A vacuum drying oven is heated from outside by flat heaters pressed on the walls of its 304 stainless chamber. Each heater is a loose pack of layers, which this part holds together.

- Pack: 294 x 94 x 3.0 mm. Its outermost layer is a 1.2 mm steel plate.
- Two M5 studs stand on the wall, 76.5 mm either side of the heater's middle on its long middle line. Each has a weld flange 6.5 mm across and 1 mm high.
- Nuts and 15 mm disc springs on the studs press on the plate, about 400 N each.
- Two leads leave through the plate's side, 136 mm either side of the middle.
- Room: 295 mm along the wall, 52 mm to each side of the studs, 25 mm high.
- 175 W passes to the wall. The heater reaches 380 °C.
- Eight per oven, 9,600 a year.

The shell must lie close on the wall, yet stay open on the other side for nuts and leads. I use 0.4 mm 430 stainless, laser cut and hemmed: it stands 380 °C in air, and so thin a floor hardly hinders the heat.

Each long edge curls round the pack and returns 4 mm flat over the steel plate. The inside height is the pack's own 3.0 mm, so the hems hold the layers while the springs press straight on the plate. The ends stay open, and the pack slides in there. Outside it is 97.8 mm wide and 3.8 mm high, within the 104 mm available. The length of 294 mm just fits the 295 mm of wall.

Two 7 mm holes clear the stud flanges by 0.25 mm all round. The 304 wall grows more than 430: 153 mm x 6.5e-6 x 360 K = 0.36 mm, or 0.18 mm at each stud, which the holes allow.

The model, in FreeCAD:

```python
"""Heater sheath."""

import FreeCAD as App
import Part
from FreeCAD import Vector

HEATER_L = 294
HEATER_W = 94
RIBBON_T = 0.15
RIBBON_TURNS = 8
RIBBON_PITCH = 34
RIBBON_L = RIBBON_TURNS * RIBBON_PITCH
HEATER_STUDS = [(s * (RIBBON_L + RIBBON_PITCH) / 4, 0) for s in (-1, 1)]  # between two runs, and in the middle of the bay, so that a heater follows the wall as the vacuum draws it in
MICA_T = 0.5
SHEATH_T = 0.4
SHEATH_HEM = 4
HEATER_PLATE_T = 1.2
HEATER_HOLE = 7
HEATER_PACK = 3 * MICA_T + 2 * RIBBON_T + HEATER_PLATE_T


def point(y, z):
    return Vector(-HEATER_L / 2, y, z)


def line(a, b):
    return Part.LineSegment(point(*a), point(*b)).toShape()


def arc(a, b, c):
    return Part.Arc(point(*a), point(*b), point(*c)).toShape()


side = HEATER_W / 2
lip = side - SHEATH_HEM
inner_r = HEATER_PACK / 2
outer_r = inner_r + SHEATH_T
middle = outer_r
top = 2 * outer_r
inner_top = top - SHEATH_T

profile = Part.Wire([
    line((lip, top), (side, top)),
    arc((side, top), (side + outer_r, middle), (side, 0)),
    line((side, 0), (-side, 0)),
    arc((-side, 0), (-side - outer_r, middle), (-side, top)),
    line((-side, top), (-lip, top)),
    line((-lip, top), (-lip, inner_top)),
    line((-lip, inner_top), (-side, inner_top)),
    arc((-side, inner_top), (-side - inner_r, middle), (-side, SHEATH_T)),
    line((-side, SHEATH_T), (side, SHEATH_T)),
    arc((side, SHEATH_T), (side + inner_r, middle), (side, inner_top)),
    line((side, inner_top), (lip, inner_top)),
    line((lip, inner_top), (lip, top)),
])
sheath = Part.Face(profile).extrude(Vector(HEATER_L, 0, 0))

holes = [Part.makeCylinder(HEATER_HOLE / 2, top + 2, Vector(x, y, -1)) for x, y in HEATER_STUDS]
sheath = sheath.cut(holes)

result = sheath
Part.show(result)
```
